- Stiff arm from a finger strip's root hinge to its flexible spine, on the palm side of the index or middle finger.
- Datum: the hinge pin's axis (pin 1.5 x 10); "up" is toward the finger.
- Slider at the hinge: knuckle 7.0 wide, radius 3.6. Its side walls and shoulders offer stop faces for a swing from 10 degrees back to 90 forward.
- Slider's steel rail: 5.8 wide, its near face 3.8 above the pin; its bed, 7.4 wide, lies 6.3 above the pin. As the finger curls, the slider runs up to 10 back, and rail and bed then lie over the hinge.
- Torsion spring in the knuckle: 5.3 across, with one 5 mm leg held by this arm.
- Spine: 9 wide, 2.3 thick. At the front end of its first pad its outer face lies 23.0 ahead and 2.4 up, sloping 8 degrees away from the finger toward the tip.
- That pad clamps the spine with a 1.6 x 5 screw, 6.0 back from that end; its head seats 3.2 above the spine's outer face.
- A 0.7 cable passes from the spine's right edge to the pin's right end, seen from the hinge toward the tip.
- Load: 20 N along the finger.
- Sweat; 200 a year.

Spine and hinge lie at an angle to each other, so the arm is a flat bar, 9 wide and 3 thick, with a foot that fills part of the wedge between them. It is printed in PA12, which also forms the hollow hinge end and the cable's slot.

The barrel is 10 long, as long as the pin. Its fork is 7.4 wide inside, which leaves cheeks of 1.3; the pull bears on them with 20 / (2 x 1.3 x 1.5) = 5 MPa.

Two ears reach 5.9 from the pin and meet the slider's walls at 10 degrees back. Forward, the web between the cheeks meets the knuckle's shoulders at 90.

On the foot a 3.2 spigot takes the screw and a 1.6 peg 3.4 behind it keeps the spine from turning. The foot stands 0.25 into the spine's space, so the screw squeezes the rubber. The screw goes 4.1 mm into the nylon, 2.5 diameters with its point. The cable lies in a slot 1 wide, open to the side, so it can be laid in and bonded.

The part in FreeCAD (millimetres):

```python
"""Long link. Origin in the middle of the hinge pin: x runs along the pin to the left, y up toward the finger, z ahead to the tip. Stop angles count from y toward z."""

import math
import FreeCAD as App
import Part
from FreeCAD import Vector

PLAY = 0.25  # a side, where a printed piece slides or is pushed home
PILOT_D = 1.25
SHORT_SCREW = 5
BARREL_R, BARREL_W, LINK_W, KNUCKLE_W, SIDE_PLAY = 3.6, 10, 9, 7, 0.2
PIN_FREE_D = 1.7
ROOT_RANGE = (-10, 90)
BACK_STOP = -12
FRONT_STOP = 135
EYE_R, EAR_R, EAR_ANGLE = 2.2, 5.9, 18
SPRING_WIRE = (0.7, 0.3)
SPRING_R = 2.3
SPRING_LEG = 5
SPRING_ENDS = (-8, 4)
SPRING_ROOM_W = 4.4
SPRING_ROOM_R = 2.8
LEG_ROOM = (1.2, 0.9)
LINK_FRONT, LINK_BACK, NOSE_ROUNDS = -1.4, 1.6, (1.6, 1.3)
GUSSET_END = 10  # from the ears a gusset runs out along the link's skin side
FOOT_Y, FOOT_W, FOOT_SPAN = 2, 6.6, (-10.5, -4.2)  # the foot fills part of the wedge between link and spine
FOOT_SCREW, FOOT_PEG, SPIGOT_D, PEG_D = -6, -9.4, 3.2, 1.6  # from the link's end
PAD_SEAT, FOOT_SQUEEZE = 3.2, 0.25  # the screw draws the base pad onto the spigot, and so the spine into the foot
LOOP_X = -5.6
RAIL_W = 5.8
RAIL_TOP = 3.8
SPINE_THICK = 2.3
CHANNEL_W = 1
PAD_R = 11.6
PAD_RIM = 7.1
PAD = 17.5
LINK_LONG, LEAN, WEDGE = 23, -1, 9
NOTCH, KEEPER = Vector(-3.6, 0, -8.4), Vector(-4.1, 1.2, 6.5)  # the cable leaves the spine at notch, and is fast in the link at keeper

X = Vector(1, 0, 0)


def placed(place, shape):
    return shape.transformed(place.toMatrix())


def polar(x, r, angle):
    return Vector(x, r * math.cos(math.radians(angle)), r * math.sin(math.radians(angle)))


def arc(x, r, start, end):
    return Part.Arc(*(polar(x, r, a) for a in (start, (start + end) / 2, end))).toShape()


def block(x0, x1, y0, y1, z0, z1):
    return Part.makeBox(x1 - x0, y1 - y0, z1 - z0, Vector(x0, y0, z0))


def pin(r, width):
    """A cylinder along the hinge pin, centred."""
    return Part.makeCylinder(r, width, Vector(width / 2, 0, 0), Vector(-1, 0, 0))


def peg(z, d, y0, y1):
    """A cylinder on a strip's middle line, toward the skin."""
    return Part.makeCylinder(d / 2, y1 - y0, Vector(0, y0, z), Vector(0, 1, 0))


def plan(y):
    """The foot's outline at height y."""
    x, (z0, z1) = FOOT_W / 2, FOOT_SPAN
    return Part.makePolygon([Vector(-x, y, z0), Vector(x, y, z0), Vector(x, y, z1), Vector(-x, y, z1), Vector(-x, y, z0)])


def leg_room(angle):
    """A pocket for the spring's leg that leaves the coil at angle; the leg bears on its roof."""
    (high, wide), roof = LEG_ROOM, SPRING_R + SPRING_WIRE[0] / 2
    room = block(SPRING_ROOM_W / 2 - wide, SPRING_ROOM_W / 2, roof - high, roof, 0, SPRING_LEG + 0.5)
    return placed(App.Placement(Vector(), App.Rotation(X, angle)), room)


def side_slot(start, end):
    """A slot for the cable, open toward -x."""
    along = end - start
    across = along.cross(X)
    place = App.Placement(start, App.Rotation(across, along.cross(across), along, "ZXY"))
    r, z = CHANNEL_W / 2, -0.3
    points = [Vector(-r, 0, z), Vector(-r, LINK_W / 2, z), Vector(r, LINK_W / 2, z), Vector(r, 0, z)]
    round_end = Part.Arc(points[-1], Vector(0, -r, z), points[0]).toShape()
    outline = Part.Face(Part.Wire(Part.makePolygon(points).Edges + [round_end]))
    return placed(place, outline.extrude(Vector(0, 0, along.Length + 0.6)))


lean = App.Placement(Vector(), App.Rotation(X, LEAN))
# The spine's face at the link's end, seen from the pin.
foot = lean * App.Placement(Vector(0, FOOT_Y, LINK_LONG), App.Rotation(X, WEDGE))
# The cable's corners, from the spine's notch to the barrel's end.
corners = [foot.multVec(NOTCH), KEEPER, Vector(LOOP_X, 0, BARREL_R)]
fork, rail = KNUCKLE_W / 2 + SIDE_PLAY, RAIL_W / 2 + PLAY
ear, web = BACK_STOP - ROOT_RANGE[0], FRONT_STOP - ROOT_RANGE[1]

bar = block(-LINK_W / 2, LINK_W / 2, LINK_FRONT, LINK_BACK, 0, LINK_LONG)
for y, radius in zip((LINK_FRONT, LINK_BACK), NOSE_ROUNDS):
    bar = bar.makeFillet(radius, [e for e in bar.Edges if e.CenterOfMass.isEqual(Vector(0, y, LINK_LONG), 1e-5)])
bar = bar.makeFillet(0.35, [e for e in bar.Edges if abs(e.CenterOfMass.x) > LINK_W / 2 - 0.01 and e.CenterOfMass.z > 1])

barrel = pin(BARREL_R, BARREL_W)
barrel = barrel.makeFillet(0.35, [e for e in barrel.Edges if isinstance(e.Curve, Part.Circle)])

# ears and gusset
x = -LINK_W / 2
ears = Part.Face(Part.makePolygon([
    Vector(x, 0, 0),
    polar(x, EAR_R, ear - LEAN),
    polar(x, EAR_R, ear - LEAN + EAR_ANGLE),
    Vector(x, LINK_BACK, GUSSET_END),
    Vector(x, 0, GUSSET_END),
    Vector(x, 0, 0),
])).extrude(Vector(LINK_W, 0, 0))

part = barrel.fuse(placed(lean, bar)).removeSplitter()
part = part.fuse(placed(lean, ears)).removeSplitter()
part = part.cut(block(-rail, rail, RAIL_TOP - PLAY, EAR_R + 1, -EAR_R, GUSSET_END))
part = part.cut(placed(foot, block(-PAD_R, PAD_R, -PLAY, PAD_RIM, -PAD - PLAY, FOOT_SPAN[1])))

link_end = lean * App.Placement(Vector(0, 0, LINK_LONG), App.Rotation())
wedge = Part.makeLoft([placed(foot, plan(FOOT_SQUEEZE)), placed(link_end, plan(LINK_BACK - 0.3))], True, True)
part = part.fuse(wedge).removeSplitter()

# the knuckle's room
inner, outer = EYE_R + PLAY, BARREL_R + PLAY
room = Part.Face(Part.Wire([
    arc(-fork, outer, web, ear + 360),
    Part.LineSegment(polar(-fork, outer, ear), polar(-fork, inner, ear)).toShape(),
    arc(-fork, inner, ear, web),
    Part.LineSegment(polar(-fork, inner, web), polar(-fork, outer, web)).toShape(),
])).extrude(Vector(2 * fork, 0, 0))
part = part.cut(room)
part = part.cut(pin(SPRING_ROOM_R, SPRING_ROOM_W))
part = part.cut(leg_room(SPRING_ENDS[1]))
for start, end in zip(corners, corners[1:]):
    part = part.cut(side_slot(start, end))

# The spigot ends under the base pad, which the screw clamps.
part = part.fuse(placed(foot, peg(FOOT_SCREW, SPIGOT_D, -0.3, SPINE_THICK))).removeSplitter()
part = part.fuse(placed(foot, peg(FOOT_PEG, PEG_D, -0.3, SPINE_THICK - 0.2))).removeSplitter()
part = part.cut(placed(foot, peg(FOOT_SCREW, PILOT_D, PAD_SEAT - SHORT_SCREW - 0.5, PAD_RIM)))
part = part.cut(pin(PIN_FREE_D / 2, 2 * BARREL_W))

result = part.removeSplitter()
Part.show(result)
```
